Eight hundred sealing rings a year are wanted for a small gas valve. Each lies in a steel groove 5.8 mm inside, 9.6 outside and 1.3 deep, whose outer wall is folded inwards over its top 0.7 mm, to 9.2 at the mouth. A steel button presses two thin metal foils down on the ring with up to 385 N; its face is flat over the middle 3 mm and then curves up at 50 mm radius. With the valve shut, the foils' underside in the middle lies 1.5 mm above the groove's floor. The contact must stay gas-tight from vacuum to 10 bar at up to 200 °C, in metal-organic and water vapour.

PFA withstands both the vapours and 200 °C, and is soft enough to seal under thin foil. The rings are turned from rod, which needs no mould at this number.

The section follows the groove: straight for 0.6 mm, then tapering inwards under the folded wall, which keeps the ring from lifting out. The outside is 0.08 mm over the groove, so it sits tight without rattling.

Only 0.2 to 0.3 mm stands out of the groove. The rest is confined by steel, because hot PFA creeps under load. The top is dished to a plain cone, whose two edges lie on the button's 50 mm curve. Midway it stands 0.008 mm proud of that curve, which the soft PFA gives up under the full load, so that its whole width bears. That gives 41 mm² between 5.8 and 9.28 mm, and 385 N makes a mean of at most 9.3 MPa. A flat top would meet the curved button at its inner edge first and bed in there.

The part in build123d (millimetres):

```python
"""Seat. Dished to the button's foot, so that its whole top bears; the groove confines the rest against hot flow."""

from math import sqrt
from build123d import *

TIGHT = 0.08                                    # the ring's outside over the groove's, on the diameter
SEAT_D, SEAT_ID, SEAT_H, SEAT_SUNK = 9.6, 5.8, 1.5, 1.3
CRIMP, CRIMP_H = 0.2, 0.7                                           # the groove's outer wall leans over the seat
FOOT_FLAT = 3
FOOT_R = 50


def turned(*points, mode=Mode.ADD):
    """Revolves a half section, given as (diameter, z)."""
    with BuildSketch(Plane.XZ) as half:
        Polygon(*[(d / 2, z) for d, z in points], align=None)
    revolve(half.sketch.faces(), Axis.Z, mode=mode)


def foot_rise(d):
    """How far the button's foot has curved up from its flat at that diameter."""
    return FOOT_R - sqrt(FOOT_R ** 2 - ((d - FOOT_FLAT) / 2) ** 2)


base, top = SEAT_D + TIGHT, SEAT_D + TIGHT - 2 * CRIMP
with BuildPart() as seat:
    turned((SEAT_ID, 0), (base, 0), (base, SEAT_SUNK - CRIMP_H), (top, SEAT_SUNK), *[(d, SEAT_H + foot_rise(d)) for d in (top, SEAT_ID)])

result = seat.part
```
